- Connects the motor's crank to the far lever of a wiper linkage; it pushes and pulls by turns.
- Ball centres: 288 mm apart, in one plane.
- At each end a plastic socket is moulded through the link. Its body is 17 mm across, with four 2 mm keys on a 9.1 mm radius, and the gripped metal must lie level with the ball's centre.
- Force: 222 N at each wipe, 833 N when the motor stalls, 1650 N with one blade frozen at park. The push is as large as the pull.
- 1.5 million wipes in damp, salty air.
- 50,000 a year; the dies take parts up to 350 mm long.

Push, not pull, shapes this link. A flat strip of 24 x 2 mm would buckle over 288 mm at about 400 N, under half the stall force. I form the same 2 mm strip into a channel.

Along the waist the web rises 4 mm and the edges fold down 5 mm. This makes a U 11 mm deep and 16 mm wide whose centroid lies near the line of the balls, so a push hardly bends it vertically. Toward the ends it runs out into flat eyes 24 mm wide, level with the balls' centres.

Galvanised DX51D forms easily and needs no later coat. The link is blanked, formed, trimmed and then pierced, so the eyes stay true. Each eye is 17 mm with four notches for the socket's keys. The channel's ends slope, so the metal can flow. It has a kink, 5.5 mm at 120 mm from the lever's ball, and a 5 mm hole near each eye.

CAD program (CadQuery, mm):

```python
"""Long link. The lever's ball is at x = y = 0 and the crank's on +x; z = 0 is the underside of the eyes, 1 mm below the balls' centres."""

from math import atan2, cos, degrees, radians, sin, tan
import cadquery as cq

LONG_L = 288
SHORT_L = 175
SOCKET_D = 17
LINK_W, LINK_WAIST = 24, 16
LINK_T, LINK_DROP = 2, 5  # along the waist the flanges fold down so far, into a deep U whose centroid lies near the line of the balls
LINK_END, LINK_CORNER = 11.5, 8
LINK_FLATS, LINK_TAPER, LINK_FOLD_R = {LONG_L: (58, 66), SHORT_L: (54, 61)}, 9, 8
LINK_KINK = (120, 5.5)
CHANNEL_W, CHANNEL_H, CHANNEL_DRAFT, CHANNEL_R, CHANNEL_ENDS, CHANNEL_RAMP = 14.5, 4, 5, 2, (24, 26), 5
LINK_HOLE, LINK_HOLE_AT = 5, 16
KEY_D, KEY_R, KEY_ANGLES = 2, 9.1, range(45, 360, 90)  # notches in each eye, on which the socket shrinks tight


def polar(start, length, angle):
    return start[0] + length * cos(radians(angle)), start[1] + length * sin(radians(angle))


def heading(a, b):
    return degrees(atan2(b[1] - a[1], b[0] - a[0]))


def rounded(wire, corners):
    """A closed wire, rounded at those corners that have a radius: (x, y, radius)."""
    face = cq.Face.makeFromWires(wire)
    for corner in corners:
        if len(corner) == 3:
            at = cq.Vector(*corner[:2])
            vertex = min(face.Vertices(), key=lambda v: (v.Center() - at).Length)
            face = face.fillet2D(corner[2], [vertex])
    return face.outerWire()


def outline(corners):
    """A closed wire from corners (x, y) or (x, y, radius)."""
    return rounded(cq.Wire.makePolygon([cq.Vector(*c[:2]) for c in corners], close=True), corners)


def prism(wire, low, height, taper=None):
    """A wire in the XY plane, extruded from z = low."""
    return cq.Workplane(obj=wire).toPending().extrude(height, taper=taper).translate((0, 0, low))


def link_point(length, s, y):
    """The point s along a link and y beside its centre line; the long link has a kink."""
    kink_x, kink_y = LINK_KINK if length == LONG_L else (length / 2, 0)
    if s == kink_x:
        return s, kink_y + y
    end = (0, 0) if s < kink_x else (length, 0)
    angle = heading(end, (kink_x, kink_y)) - (180 if s > kink_x else 0)
    return polar(polar(end, s - end[0], angle), y, angle + 90)


def link_band(length, rows):
    """Corners of a band along a link; rows: (s, half width) or (s, half width, radius)."""
    return [(*link_point(length, s, way * y), *r) for way in (-1, 1) for s, y, *r in rows[::-way]]


def side_view(corners, grow):
    """An outline (x, z) or (x, z, radius), grown all round and extruded across the link."""
    wire = outline(corners)
    if grow:
        wire = wire.offset2D(grow, "intersection")[0]
    return prism(wire, -30, 60).rotate((0, 0, 0), (1, 0, 0), 90)


def link_form(length, grow):
    """The punch that forms a link's channel (grow = 0), or all that lies under its die (grow = LINK_T)."""
    (first, last), start, end, low = LINK_FLATS[length], CHANNEL_ENDS[0], length - CHANNEL_ENDS[1], -2 * LINK_DROP
    half = CHANNEL_W / 2 + LINK_DROP * tan(radians(CHANNEL_DRAFT)) - LINK_T + grow
    kink = [(LINK_KINK[0], half, 100)] if length == LONG_L else []
    run = low * CHANNEL_RAMP / CHANNEL_H
    crest = [(start + run, low), (end - run, low), (end - CHANNEL_RAMP, CHANNEL_H, 2 * CHANNEL_R), (start + CHANNEL_RAMP, CHANNEL_H, 2 * CHANNEL_R)]
    folds = [(length - last, 0), (length - last - LINK_TAPER, -LINK_DROP), (first + LINK_TAPER, -LINK_DROP), (first, 0)]
    floor = [(-30, 2 * low), (length + 30, 2 * low), (length + 30, 0), *[(*p, LINK_FOLD_R) for p in folds], (-30, 0)]

    band = outline(link_band(length, [(0, half), *kink, (length, half)]))
    ridge = (
        prism(band, low, 2 * CHANNEL_H - low, CHANNEL_DRAFT)
        .intersect(side_view(crest, grow))
        .edges()
        .filter(lambda e: abs(e.tangentAt(0.5).x) > 0.5 and e.Center().z > low + 1)
        .fillet(CHANNEL_R + grow)
    )
    base = side_view(floor, grow)

    def at_foot(edge):
        """Whether the ridge meets the floor in this edge."""
        middle = cq.Vertex.makeVertex(*edge.positionAt(0.5).toTuple())
        return all(middle.distance(body.val()) < 0.01 for body in (ridge, base))

    return ridge.union(base).edges().filter(at_foot).fillet(CHANNEL_R + LINK_T - grow)


def link_plan(length):
    first, last = LINK_FLATS[length]
    wide, waist = LINK_W / 2, LINK_WAIST / 2
    kink = [(LINK_KINK[0], waist, 100)] if length == LONG_L else []
    rows = [(-LINK_CORNER, wide, 1), (first, wide, 5), (first + LINK_TAPER, waist, 5), *kink, (length - last - LINK_TAPER, waist, 5), (length - last, wide, 5), (length + LINK_CORNER, wide, 1)]
    corners = link_band(length, rows)
    points = [cq.Vector(*c[:2]) for c in corners]
    right, left = points[:len(rows)], points[len(rows):]
    near, far = [cq.Vector(*link_point(length, tip, 0)) for tip in (-LINK_END, length + LINK_END)]
    edges = [
        *cq.Wire.makePolygon(right).Edges(),
        cq.Edge.makeThreePointArc(right[-1], far, left[0]),
        *cq.Wire.makePolygon(left).Edges(),
        cq.Edge.makeThreePointArc(left[-1], near, right[0]),
    ]
    return rounded(cq.Wire.assembleEdges(edges), corners)


def link_holes(length):
    eyes = [(0, 0), (length, 0)]
    keys = [polar(eye, KEY_R, angle) for eye in eyes for angle in KEY_ANGLES]
    return [(keys, KEY_D), (eyes, SOCKET_D), ([link_point(length, s, 0) for s in (LINK_HOLE_AT, length - LINK_HOLE_AT)], LINK_HOLE)]


length = LONG_L

link = link_form(length, LINK_T).cut(link_form(length, 0))
link = link.intersect(prism(link_plan(length), -(CHANNEL_H + LINK_DROP), 2 * (CHANNEL_H + LINK_DROP)))
for places, d in link_holes(length):
    link = link.cut(cq.Workplane("XY").pushPoints(places).circle(d / 2).extrude(LINK_T))

result = link
```
